Container for water and soil samples tested for volatile organics. Heights are measured down from the rim.

- **Contents:** 60 mL or more; water is filled to the brim and capped with no air left inside; bubbles visible from every side; no organics taken up or given off.
- **Cap:** 24-400. Crest 23.47–23.88 mm, neck wall 21.34–21.74 mm, pitch 3.175 mm, single right-hand start, one full turn or more. Thread begins 0.56–1.32 mm down; nothing wider than the crest to 9.78 mm.
- **Septum:** seals on the rim.
- **Soil corer:** 15 mm diameter, enters through the mouth.
- **Rack:** 28.5 mm holes; 155 mm of height for the uncapped vial.
- **Load:** 2.0 N m closing torque, which puts about 420 N down on the rim and up under the thread.
- **Environment:** empty, 121 °C steam then a 20 °C bench; alcohols, bleach. Must drain inverted.
- **Bench:** stands without rocking.
- **Mass:** 40 g at most.
- **Quantity:** 2,000,000 a year, at low cost.

Rack hole and headroom settle the body: a 27.5 mm tube with a 1.1 mm wall, 140 mm tall, holds about 65 mL and weighs about 31 g. Clear borosilicate 3.3 suits the solvents. Its thermal expansion is about a third of soda-lime glass's, which lowers the stress when it is cooled suddenly.

At this volume I form it from tube in the flame, roll the thread between dies and anneal it. The bore is a plain 17.8 mm, which passes the corer and lets the forming plug out. The rim keeps a 0.85 mm flat land between R0.5 edges.

The thread has 1.46 turns at full height, to spread the cap's pull, with faded ends and an R0.5 root. The 20.4 mm waist sees 2,000 × 10.2 / 7,150 ≈ 2.9 MPa of shear. A torque test must confirm the thread root.

A sloped shoulder drains the inside. The base centre is raised 0.6 mm, so only an outer ring touches the bench.

The model, in build123d:

```python
"""Vial. Z runs up from the bench at 0 to the rim at HEIGHT."""

from build123d import *

HEIGHT = 140
BODY_D = 27.5
WALL = 1.1
HEEL_R = 2.5
RING_D = 20
HOLLOW_D = 16
HOLLOW_H = 0.6
LENS_D = 9.5
LENS_TOP_D = 6
LENS_H = 0.4
BASE_BLEND_R = 4
SHOULDER_Z = 122
SHOULDER_R = 6
WAIST_D = 20.4
WAIST_Z = 126.5
WAIST_R = 2.5
FLARE_Z = 129
CREST_D = 23.7
NECK_D = 21.5
NECK_Z = 131
BORE_D = 17.8
RIM_R = 0.5
PITCH = 3.175
CREST_R = 0.75
ROOT_R = 0.5
RIDGE_H = 1.4  # from the crest to a little inside the neck wall
THREAD_Z = 138.2  # middle of the ridge at its upper end
THREAD_START = 120
THREAD_WRAP = 690
LEAD_IN = 45
RUN_OUT = 120
SECTION_STEP = 15
OUTSIDE = [
    (0, HOLLOW_H, 0),
    (HOLLOW_D / 2, HOLLOW_H, BASE_BLEND_R),
    (RING_D / 2, 0, BASE_BLEND_R),
    (BODY_D / 2, 0, HEEL_R),
    (BODY_D / 2, SHOULDER_Z, SHOULDER_R),
    (WAIST_D / 2, WAIST_Z, WAIST_R),
    (WAIST_D / 2, FLARE_Z, WAIST_R),
    (NECK_D / 2, NECK_Z, WAIST_R),
    (NECK_D / 2, HEIGHT, RIM_R),
]
INSIDE = [
    (0, HOLLOW_H + WALL + LENS_H, 0),
    (LENS_TOP_D / 2, HOLLOW_H + WALL + LENS_H, BASE_BLEND_R),
    (LENS_D / 2, HOLLOW_H + WALL, BASE_BLEND_R),
    (HOLLOW_D / 2, HOLLOW_H + WALL, BASE_BLEND_R),
    (RING_D / 2, WALL, BASE_BLEND_R),
    (BODY_D / 2 - WALL, WALL, HEEL_R - WALL),
    (BODY_D / 2 - WALL, SHOULDER_Z - WALL / 2, SHOULDER_R - WALL),
    (BORE_D / 2, WAIST_Z - WALL / 4, WAIST_R + WALL),
    (BORE_D / 2, HEIGHT, RIM_R),
]

# Thread section: 30 degree flanks that meet at the origin, rounded to a crest CREST_R below it
with BuildSketch() as ridge:
    Triangle(A=60, B=60, c=(RIDGE_H + CREST_R) * 2 / 3**0.5, align=(Align.CENTER, Align.MAX))
    fillet(ridge.vertices().sort_by(Axis.Y)[-1], CREST_R)

with BuildPart() as vial:
    # Base, body, shoulder and neck
    corners = OUTSIDE + INSIDE[::-1]
    with BuildSketch(Plane.XZ) as section:
        Polygon(*[(r, z) for r, z, _ in corners], align=None)
        for r, z, radius in corners:
            if radius:
                fillet(section.vertices().sort_by_distance((r, z, 0))[0], radius)
    revolve(axis=Axis.Z)

    # Thread: one ridge, whose ends sink into the neck wall, blended all round its root
    for angle in range(0, THREAD_WRAP + 1, SECTION_STEP):
        sunk = max(0, 1 - angle / LEAD_IN, 1 - (THREAD_WRAP - angle) / RUN_OUT) ** 2
        with BuildSketch(Plane.XZ.rotated((0, 0, THREAD_START - angle))):
            with Locations((CREST_D / 2 + CREST_R - sunk * RIDGE_H, THREAD_Z - PITCH * angle / 360)):
                add(ridge.sketch, rotation=-90)
    loft()
    fillet(vial.edges(Select.NEW), ROOT_R)

result = vial.part
```
